The frame of a diving quadcopter is an X-shaped shell in two halves, free to flood. You have the half below the seam. Datum: hull axis and seam plane; x along an arm, y across; four equal arms.

- Hull tube: Ø112 on the axis. This half must slide down it.
- Upper half's edge: 59 mm off the arm's centreline at x 50, 35 at 80, about 16 from 170 to 200, then a Ø47 motor pod at 225.
- Its Ø7 screw bosses reach 1 mm below the seam at (63, ±35), (130, 0), (170, 0), (225, ±15), for 2.9 mm screws. Positions may differ by 1 mm in 400.
- Lamp lens: R7 at x 71 tapering to R2.5 at 101, flange seat 14 below the seam.
- Foam rests 20 below the seam, beside the tube.
- Trim discs, Ø15, on an M3 screw from below at x 225.

Each motor lifts 16 N. Sun, fresh water; five a year.

Five a year and a curved, thin shape point to a nylon powder print, painted white against the sun. Walls are 1.2 mm, since both halves together form a closed box that carries 16 N easily.

The screws' heads bear 4 mm below the seam, in 6.2 mm wells except in the open pods. Seats with their floors 1 mm below the seam take the upper bosses; they are 0.5 mm deep, since the material round them ends 0.5 mm below the seam. The eight holes nearest the hull are round and locate the part. The others are slotted along the arm, by 0.6 mm in the arms and 1 mm in the pods, to absorb the mismatch.

The bore is 112.8 mm, so it slides on the tube. A rim around it rises to 20 mm below the seam for the foam. Four scallops along the tube, a 3 mm hole in each arm and three 5 mm holes in each pod's open skirt let water through. A ribbed boss in each pod takes the trim insert. A bead 1 mm proud runs along the seam.

CAD program (CadQuery, mm):

```python
"""Lower shell."""

import math
import cadquery as cq

ARM_REACH = 225
ARM_ROWS = [  # place along the arm, half width, height above the seam, depth below it
    (35, 76, 46, 35), (50, 59, 39, 31), (65, 45.5, 33, 26.5), (80, 35, 28.5, 22), (95, 28, 25.5, 18), (110, 23.5, 23.5, 15.5), (125, 20.5, 22, 14),
    (140, 18.5, 21, 13.5), (155, 17, 20, 13), (170, 16, 19.5, 13), (185, 15.5, 19, 13), (200, 16, 19, 14), (215, 20, 22, 20)]
ARM_FULL = 0.66  # how square the lower section is
ARM_LEAN = 0.12
WALL = 1.2
PRINT_TURN = 45  # the shells are turned so about X, to stand across the diagonal of the printer's bed
BEAD_OUT, BEAD_H = 1, 1.2
POD_R, POD_SKIRT_R = 23.5, 20
POD_DOWN = 27
NECK_DOWN = 28
NECK_T = 3
ARM_SCREWS = [(130, 0), (170, 0)]
BODY_SCREWS = [(63, 35), (63, -35)]
POD_SCREWS = [(ARM_REACH, 15), (ARM_REACH, -15)]  # inside the skirt: they close the arm's end against twisting
BOSS_D, WELL_BOSS_D, WELL_D, WELL_Z, SPIGOT_H, SHELL_HOLE_D = 7, 9.4, 6.2, -4, 1, 3.5
ARM_SLOT, POD_SLOT = 0.6, 1  # two prints shrink unlike: the body's screws centre the lower shell, and its far holes are so much longer along the arm
DRAIN_X = 190
LENS_ENDS = ((71, 7), (101, 2.5))  # place and radius of each end
LENS_SEAT_Z = -14
LENS_FLANGE = 1.5
PRINT_PLAY = 0.4  # a side, where a printed face must pass another piece
POD_TRIM_Z = -9
KEEL_Z = -20  # underside of the keel float from the seam
TUBE_D = 112
POST_D = 8
INSERT_D = 4


def cylinder(r, h, origin=(0, 0, 0)):
    """An upright cylinder from the origin, upwards or (h < 0) downwards."""
    return cq.Workplane("XY", origin=origin).circle(r).extrude(h)


def arm_skin(grow=0.0, past=0.0):
    """The lower half of one arm along X, grown or shrunk; past reaches over the seam."""
    sections = []
    for k, row in enumerate(ARM_ROWS):
        before, after = ARM_ROWS[max(k - 1, 0)], ARM_ROWS[min(k + 1, len(ARM_ROWS) - 1)]
        half, deep = (row[i] + grow * math.hypot(1, (after[i] - before[i]) / (after[0] - before[0])) for i in (1, 3))
        section = (
            cq.Workplane("YZ", origin=(row[0], 0, 0))
            .moveTo(half, past)
            .bezier([(half, past), (half * (1 - ARM_LEAN), -deep * ARM_FULL), (half * ARM_FULL, -deep), (0, -deep)])
            .bezier([(0, -deep), (-half * ARM_FULL, -deep), (-half * (1 - ARM_LEAN), -deep * ARM_FULL), (-half, past)])
            .close()
        )
        sections.append(section.val())
    return cq.Workplane(obj=cq.Solid.makeLoft(sections))


def seam_bead():
    """The bead that runs along the seam of one arm."""
    edge = [(x, half + BEAD_OUT * math.hypot(1, (half - ARM_ROWS[min(k + 1, len(ARM_ROWS) - 1)][1]) / 15)) for k, (x, half, *_) in enumerate(ARM_ROWS)]
    return (
        cq.Workplane("XY")
        .moveTo(edge[0][0], 0)
        .lineTo(*edge[0])
        .spline(edge)
        .lineTo(edge[-1][0], 0)
        .close()
        .extrude(-BEAD_H)
        .mirror("XZ", union=True)
    )


def quarter():
    """The room that belongs to one arm."""
    return cq.Workplane("XY").polyline([(0, 0), (300, -300), (300, 300)]).close().extrude(60, both=True)


def pod(wall=0.0):
    """The lower skirt of a motor pod; with a wall, the room in it."""
    end, r, start = -POD_DOWN - bool(wall), POD_SKIRT_R - wall, int(bool(wall))
    body = (
        cq.Workplane("XZ", origin=(ARM_REACH, 0, 0))
        .moveTo(POD_R - wall, start)
        .lineTo(0, start)
        .lineTo(0, end)
        .lineTo(r, end)
        .radiusArc((POD_R - wall, start), -160)
        .close()
        .revolve(360, (0, 0, 0), (0, 1, 0))
    )
    if not wall:
        body = body.faces("<Z").edges("%CIRCLE").fillet(1)
    return body


def lens_outline(grow, z=0):
    (x0, r0), (x1, r1) = LENS_ENDS
    lean = math.acos((r0 - r1) / (x1 - x0))
    (ax, ay), (bx, by) = ((x + (r + grow) * math.cos(lean), (r + grow) * math.sin(lean)) for x, r in LENS_ENDS)
    return (
        cq.Workplane("XY", origin=(0, 0, z))
        .moveTo(ax, ay)
        .lineTo(bx, by)
        .threePointArc((x1 + r1 + grow, 0), (bx, -by))
        .lineTo(ax, -ay)
        .threePointArc((x0 - r0 - grow, 0), (ax, ay))
        .close()
    )


def hollow_arm():
    """Half an arm with its pod and seam bead, hollowed."""
    return (
        arm_skin()
        .union(pod())
        .union(seam_bead())
        .union(cylinder(POD_R + BEAD_OUT, -BEAD_H, (ARM_REACH, 0, 0)))
        .cut(arm_skin(-WALL, 0.5))
        .cut(pod(WALL))
    )


def pod_lugs(width):
    """The two lugs that stand in from a pod's wall."""
    return (
        cq.Workplane("XY", origin=(0, 0, -0.5))
        .pushPoints([(x, y + math.copysign(5, y)) for x, y in POD_SCREWS])
        .slot2D(10 + width, width, 90)
        .extrude(WELL_Z + 0.5)
        .intersect(cylinder(POD_R - WALL + 0.4, -40, (ARM_REACH, 0, 0)))
    )


def screw_seats(d, z=0, in_pod=True):
    """The plan of one size at the lower shell's screws: round at the body, and slotted along the arm further out."""
    plan = (
        cq.Workplane("XY", origin=(0, 0, z))
        .pushPoints(BODY_SCREWS)
        .circle(d / 2)
        .pushPoints(ARM_SCREWS)
        .slot2D(ARM_SLOT + d, d)
    )
    if in_pod:
        plan = plan.pushPoints(POD_SCREWS).slot2D(POD_SLOT + d, d)
    return plan


def make_lower_shell():
    # screw wells, the lens's seat and the neck's flange
    inside = (
        screw_seats(WELL_BOSS_D, -0.5, in_pod=False).extrude(-40)
        .union(lens_outline(LENS_FLANGE + 0.3, LENS_SEAT_Z).extrude(-25))
        .union(cylinder(TUBE_D / 2 + 5, -20, (0, 0, NECK_T - NECK_DOWN)))
        .intersect(arm_skin(-WALL / 2))
    )

    trim = (ARM_REACH, 0, POD_TRIM_Z)
    flood = (ARM_REACH, 0, -POD_DOWN / 2)
    arm = (
        hollow_arm()
        .union(inside)
        .union(pod_lugs(WELL_BOSS_D + POD_SLOT))
        # a boss on a rib, for the trim discs
        .union(cylinder(POST_D / 2, 7, trim))
        .union(cq.Workplane("XY", origin=trim).box(POD_R - WALL + 0.2, 3, 7, centered=(False, True, False)))
        .cut(cylinder(INSERT_D / 2, 7, trim))
        .cut(screw_seats(BOSS_D + 2 * PRINT_PLAY).extrude(-SPIGOT_H))
        .cut(screw_seats(SHELL_HOLE_D).extrude(-10))
        .cut(screw_seats(WELL_D, WELL_Z, in_pod=False).extrude(-40))
        .cut(lens_outline(PRINT_PLAY).extrude(-40))
        .cut(cylinder(1.5, -20, (DRAIN_X, 0, 0)))
        # flood holes in the skirt
        .cut(cq.Workplane("YZ", origin=flood).circle(2.5).extrude(30))
        .cut(cq.Workplane("XZ", origin=flood).circle(2.5).extrude(30, both=True))
        .intersect(quarter())
    )

    shell = arm.rotate((0, 0, 0), (0, 0, 1), 45)
    for angle in (135, 225, 315):
        shell = shell.union(arm.rotate((0, 0, 0), (0, 0, 1), angle))
    shell = (
        shell
        .union(cylinder(TUBE_D / 2 + 3, NECK_DOWN + KEEL_Z, (0, 0, -NECK_DOWN)))  # the floats stand on this rim
        .cut(cylinder(90, -20, (0, 0, -NECK_DOWN)))
        .cut(cq.Workplane("XY").circle(TUBE_D / 2 + PRINT_PLAY).extrude(50, both=True))
        # the frame drains along the tube
        .cut(cq.Workplane("XY").polarArray(TUBE_D / 2 + 1, 0, 360, 4).circle(4).extrude(-40))
    )
    return shell.rotate((0, 0, 0), (1, 0, 0), PRINT_TURN)


result = make_lower_shell()
```
